A drone's camera housing is split level with the camera's tilt axis; this is its upper half. X forward, Y left, Z from the floor.
- Below, at Z 12.3, it meets a tray reaching from X -14.2 to 11 and Y ±16, with locating tabs inside Y ±14.75. Two cheeks of the tray, 1.8 mm thick at Y ±9.1, run on to X 24 and hold the lower halves of the trunnion bearings and ring seats. Above, it bears on the flat belly at Z 19.
- Belly posts pass through at X -1.5, Y ±7.7. They are 3.2 mm thick at the root, with 0.4 mm fillets at the belly.
- The camera drum, 16.1 mm wide, has 2.5 mm trunnions at X 17.8, Z 12.3, out to Y ±9.9, with 2.5 x 1 O-rings at Y ±8.75. Its lugs, 2.6 mm thick, must stop it at 25° down.
- A radio board inside gives off 0.7 W.
- Its leads go straight up on the right, X -9 to -4, Y -14 to -16.
- No slides in the mould; 100,000 a year.

Tray and belly trap this piece between them, so it needs no screws of its own, only the right height: 6.7 mm. Two 3.45 mm holes let the posts through, flared at the top to clear their fillets.

The 0.7 W has to get out through the sides, and side openings normally mean slides. I round the long upper edges to 5 mm and cut the vents through those shoulders, where blades of the cavity can form them in the direction of opening. There are eight on the left, 1.2 mm wide. On the right three are joined into one wide slot, and the leads rise through it.

The cheeks carry the upper halves of the trunnion bearings and ring seats. The front opening ends 5.1 mm above the axis. At the wall's inner face, 7.95 mm behind the axis, a lug raised by 25° has its top at 7.95 x tan 25° + 1.3 / cos 25°, just that height. ABS, injection moulded with 1.15 mm walls, keeps these edges stiff.

The model, in CadQuery:

```python
"""Camera cover."""

from math import cos, radians, tan
import cadquery as cq

DRAFT = 1.0
ROOT = 0.4
SHUT_OFF = 3  # draft of the openings in which cavity and core shut on each other
BOSS_D = 3.1
BAY_Z = 19
CASE_REAR, CASE_FRONT, CASE_HALF, CASE_SHOULDER, CASE_WALL = -14.2, 11, 16, 5, 1.15
VENTS, VENT_PITCH, VENT_W, VENT_X = 8, 2.4, 1.2, -3.2
CASE_SCREWS = [(-1.5, 7.7), (-1.5, -7.7)]
LEAD_SLOT = (VENT_X - 2.5 * VENT_PITCH, VENT_X - 0.5 * VENT_PITCH)  # three vents on the right are one, under the wire way
HEAD_X = 17.8
HEAD_Z = 12.3
HEAD_HALF = 8.0
CHEEK_Y, CHEEK_T, CHEEK_FRONT = 9.1, 1.8, 24
TILT_RANGE = 25
TRUNNION_D = 2.5
LUG_H = 2.6
CORD, SQUEEZE, RING_SEAT = 1, 0.2, 1.1  # O-rings 2.5 x 1 on the trunnions
RING_Y = CHEEK_Y - CHEEK_T / 2 + RING_SEAT / 2


def slope(angle):
    return tan(radians(angle))


def turned(*outline):
    """A solid of revolution about Z from (r, z) corners; it is closed along the axis."""
    return (
        cq.Workplane("XZ")
        .polyline([(0, outline[0][1]), *outline, (0, outline[-1][1])])
        .close()
        .revolve(360, (0, 0, 0), (0, 1, 0))
    )


def block(x0, x1, y0, y1, z0, z1, draft=0.0):
    """A box that has these sizes at z0 and narrows toward z1."""
    long, wide, high, way = abs(x1 - x0), abs(y1 - y0), abs(z1 - z0), 1 if z1 > z0 else -1
    less = high * slope(draft)
    middle = ((x0 + x1) / 2, (y0 + y1) / 2, (z0 + z1) / 2)
    return cq.Workplane(cq.Plane(middle, (1, 0, 0), (0, -way, 0))).wedge(
        long, high, wide, less, less, long - less, wide - less
    )


def case_body(inset=0.0):
    """The camera housing above its seam, which lies at z = HEAD_Z; with an inset, the room in it."""
    past = 0.3 * bool(inset)
    return (
        block(CASE_REAR + inset, CASE_FRONT - inset, -CASE_HALF + inset, CASE_HALF - inset, HEAD_Z - past, BAY_Z - inset, DRAFT)
        .edges("|X").edges(">Z").fillet(CASE_SHOULDER - inset)
        .faces("<X or >X").edges("not <Z").fillet(1.6 - inset)
    )


def vents():
    slots = block(*LEAD_SLOT, -CASE_HALF + CASE_SHOULDER + 0.5, -CASE_HALF - 1, BAY_Z + 0.5, HEAD_Z + 1.4, DRAFT)
    for side in (1, -1):
        for i in range(VENTS):
            x = VENT_X + (i - (VENTS - 1) / 2) * VENT_PITCH
            slots = slots.union(
                block(x - VENT_W / 2 - 0.05, x + VENT_W / 2 + 0.05, side * (CASE_HALF - CASE_SHOULDER - 0.5), side * (CASE_HALF + 1), BAY_Z + 0.5, HEAD_Z + 1.4, DRAFT)
            )
    return slots


def lug_window():
    """The opening in the housing's front wall: the head's lugs stop against its edges."""
    tilt = radians(TILT_RANGE)
    edge = (HEAD_X - CASE_FRONT + CASE_WALL) * tan(tilt) + LUG_H / 2 / cos(tilt)
    return block(CASE_FRONT - 2.5, CASE_FRONT + 0.4, -HEAD_HALF - 0.2, HEAD_HALF + 0.2, HEAD_Z - 0.2, HEAD_Z + edge, SHUT_OFF)


def eyes():
    """The bearings for the head's trunnions. Each squeezes an O-ring, so that the head stays as it is set."""
    return (
        cq.Workplane("XZ", origin=(HEAD_X, 0, HEAD_Z))
        .circle(TRUNNION_D / 2 + 0.1)
        .extrude(CHEEK_Y + CHEEK_T / 2 + 0.5, both=True)
        .union(
            cq.Workplane("XZ", origin=(HEAD_X, 0, HEAD_Z))
            .circle(TRUNNION_D / 2 + CORD * (1 - SQUEEZE))
            .extrude(RING_Y + RING_SEAT / 2, both=True)
        )
    )


def case_half():
    """The upper half of the camera housing: the shell, the cheeks for the head and the openings on the seam."""
    cheek = (
        block(CASE_FRONT - 3, CHEEK_FRONT, -CHEEK_T / 2, CHEEK_T / 2, HEAD_Z, BAY_Z, DRAFT)
        .edges("|Y").edges(">Z").edges(">X").fillet(5)
    )
    return (
        case_body()
        .union(cheek.translate((0, CHEEK_Y, 0)))
        .union(cheek.translate((0, -CHEEK_Y, 0)))
        .cut(case_body(CASE_WALL))
        .cut(lug_window())
        .cut(eyes())
    )


def make_camera_cover():
    hole = (BOSS_D + 0.35) / 2
    cover = case_half().cut(vents())
    screw_hole = turned((hole, BAY_Z - 2), (hole, BAY_Z - ROOT), (hole + 2 * ROOT, BAY_Z + ROOT))
    for x, y in CASE_SCREWS:
        cover = cover.cut(screw_hole.translate((x, y, 0)))
    return cover


result = make_camera_cover()
```
